Four lift motors of a toy quadcopter stand in open-topped pods at x ±25, y ±25. One part has to close all four pods, steady the motors' heads and tie the pods to each other. Heights are from the pods' rims.

- Pods: 10.4 across. Each has two barbs on opposite sides, square to its arm, 1.9 wide and 0.6 proud, with catch faces 2.1 to 2.2 below the rim.
- Motor cans: 7 across, tops at 5.3, with a 2.4 boss and a 0.8 shaft above. Air must get past them.
- Propeller hubs and blades turn from 6.7 upward.
- Snapped on by hand; stays on in a 0.5 m fall of the 49 g toy.
- As light as can be. Mould without slides.

Quantity: 100,000 a year.

Eight short snap loops decide the material. Each is 1.1 mm thick and must spring 0.48 mm over about 2.9 mm: 1.5 × 1.1 × 0.48 / 2.9² = 9% of strain if the wall behind did not give. ABS would crack. Polypropylene stands it for a latch that is closed once, and it fills 0.7 mm walls, which keeps the weight down.

Four caps are joined by a band 81.5 mm across and 3.2 mm high that runs past their outer sides. The caps end at 6.2, half a millimetre under the propellers.

Five ribs in each cap grip the can with 0.05 mm of crush, so that the motor's head does not rattle. The roof stays 0.15 mm clear of the can's top, so the latches always close. Ten vents round the edge and a 4 mm hole let air through. Vents and loop windows are open upward, so the mould's upper half forms both without slides.

The model, in CadQuery:

```python
"""Guard ring. Here z = 0 is the ground under the toy's feet; the pods' rims lie at POD_TOP."""

import math
import cadquery as cq

WALL = 0.92
THIN = 0.7
DRAFT = 0.6
LOOP_W, LOOP_T, LOOP_GAP, LOOP_ROOT, LOOP_DROP = 4.8, 1.1, 0.12, 2.3, 3.5
WINDOW_W, WINDOW_DROP = 2.4, 2.3
MOTOR_D = 7
ROTOR_XY = 25
POD_AT = ROTOR_XY * math.sqrt(2)
POD_D = 10.4
POD_TOP = 37.6
CAP_TOP = 43.8
POD_SLOTS = 10
CAP_SLOT_W, CAP_SLOT_DEPTH, CAP_HOLE_D, CAP_GRIP = 1.3, 2.7, 4, 0.05
RING_D, RING_H = 81.4, 3.2
MOTOR_TOP, MOTOR_PLAY = CAP_TOP - WALL, 0.15


def slope(height, degrees=DRAFT):
    return height * math.tan(math.radians(degrees))


def turned(body, degrees):
    return body.rotate((0, 0, 0), (0, 0, 1), degrees)


def post(d, z0, z1, draft=DRAFT):
    """A round boss or core pin, d across at its free end z1 and growing by the draft toward z0."""
    height = z1 - z0
    cone = cq.Solid.makeCone(d / 2 + slope(height, draft), d / 2, height, cq.Vector(0, 0, z0))
    return cq.Workplane(obj=cone)


def rib(xs, ys, z0, z1, draft=DRAFT):
    """A block that spans xs and ys at its free end z1 and grows by the draft toward z0."""
    length, width = xs[1] - xs[0], ys[1] - ys[0]
    grow = 2 * slope(abs(z1 - z0), draft)
    return (
        cq.Workplane("XY", origin=(sum(xs) / 2, sum(ys) / 2, z0))
        .rect(length + grow, width + grow)
        .workplane(offset=z1 - z0)
        .rect(length, width)
        .loft(ruled=True)
    )


def span(width, middle=0):
    return middle - width / 2, middle + width / 2


def arch(width, z0, z1, reach, draft=DRAFT):
    """A slot with a round end at z1, open and wider at z0, that runs along x over reach."""
    way = math.copysign(1, z1 - z0)
    crown = width / 2 - slope(abs(z1 - z0), draft)
    return (
        cq.Workplane("YZ", origin=(reach[0], 0, 0))
        .moveTo(-crown, z1 - way * crown)
        .lineTo(-width / 2, z0)
        .lineTo(width / 2, z0)
        .lineTo(crown, z1 - way * crown)
        .threePointArc((0, z1), (-crown, z1 - way * crown))
        .close()
        .extrude(reach[1] - reach[0])
    )


def loop_latch(sink, thick=LOOP_T, root=LOOP_ROOT, free=0):
    """A loop that hangs past the seam z = 0, outside the wall y = 0; from free to root its two legs reach sink into that wall."""
    outer, half = LOOP_GAP + thick, LOOP_W / 2
    side = (
        cq.Workplane("YZ", origin=(-LOOP_W, 0, 0))
        .polyline([(-sink, free), (LOOP_GAP - 0.05, free), (LOOP_GAP, -LOOP_DROP + 0.4), (LOOP_GAP + 0.25, -LOOP_DROP), (outer - 0.04, -LOOP_DROP),
                   (outer, 0), (outer - 0.03, root - 0.7), (outer - 0.7, root), (-sink, root)])
        .close()
        .extrude(2 * LOOP_W)
    )
    front = (
        cq.Workplane("XZ", origin=(0, 3, 0))
        .polyline([(-half + 0.06, -LOOP_DROP), (half - 0.06, -LOOP_DROP), (half, 0), (half - 0.04, root + 1), (-half + 0.04, root + 1), (-half, 0)])
        .close()
        .extrude(6)
        .edges("|Y").edges("<Z")
        .fillet(1)
    )
    edge, flare = WINDOW_W / 2, slope(WINDOW_DROP + root + 1, 3)
    window = (
        cq.Workplane("XZ", origin=(0, 3, 0))
        .polyline([(-edge, -WINDOW_DROP), (edge, -WINDOW_DROP), (edge + flare, root + 1), (-edge - flare, root + 1)])
        .close()
        .extrude(6)
    )
    return side.intersect(front.cut(window))


def cap_slots():
    """Vents in the upper edge of one cap, about its own axis."""
    slot = arch(CAP_SLOT_W + 0.2, CAP_TOP + 0.3, CAP_TOP - CAP_SLOT_DEPTH, (3, POD_D / 2 + 0.3), 2.5)
    slot = slot.cut(post(MOTOR_D + 0.3, CAP_TOP - CAP_SLOT_DEPTH - 0.2, CAP_TOP + 0.5, draft=3))
    return [turned(slot, (k + 0.5) * 360 / POD_SLOTS) for k in range(POD_SLOTS)]


def cap_room():
    return post(POD_D - 2 * THIN - 0.25, POD_TOP, MOTOR_TOP + MOTOR_PLAY)


def make_cap():
    cap = post(POD_D - 2 * slope(CAP_TOP - POD_TOP), POD_TOP, CAP_TOP).edges(">Z").fillet(0.4)
    cap = cap.union(rib((3.8, RING_D / 2 - POD_AT - 0.5), span(4.4), POD_TOP, POD_TOP + RING_H - 0.1))
    hole = cq.Workplane("XY", origin=(0, 0, POD_TOP)).circle(CAP_HOLE_D / 2).extrude(CAP_TOP - POD_TOP)
    cap = cap.cut(cap_room()).cut(hole)

    # crush ribs that grip the top of the can
    lead = rib((MOTOR_D / 2 + 0.1, POD_D / 2 - 0.5), span(THIN), MOTOR_TOP + 0.3, POD_TOP + 0.6)
    grip = rib((MOTOR_D / 2 - CAP_GRIP, POD_D / 2 - 0.8), span(THIN), MOTOR_TOP + 0.3, MOTOR_TOP - 2, 0)
    for k in range(POD_SLOTS // 2):
        turn = k * 360 / (POD_SLOTS // 2)
        cap = cap.union(turned(lead, turn)).union(turned(grip, turn))

    for slot in cap_slots():
        cap = cap.cut(slot)
    return cap


def make_guard_ring():
    middle, foot = RING_D / 2 - THIN / 2, (THIN + 0.08) / 2
    crest = foot - slope(RING_H)
    ring = (
        cq.Workplane("XZ")
        .polyline([(middle - foot, POD_TOP), (middle + foot, POD_TOP),
                   (middle + crest, POD_TOP + RING_H), (middle - crest, POD_TOP + RING_H)])
        .close()
        .revolve(360, (0, 0, 0), (0, 1, 0))
        .edges(">Z")
        .chamfer(0.15)
    )

    latch = loop_latch(0.7).translate((0, POD_D / 2, POD_TOP))
    pod = make_cap().union(latch).union(turned(latch, 180)).translate((POD_AT, 0, 0))
    for turn in (45, 135, 225, 315):
        ring = ring.union(turned(pod, turn))
    return ring


result = make_guard_ring()
```
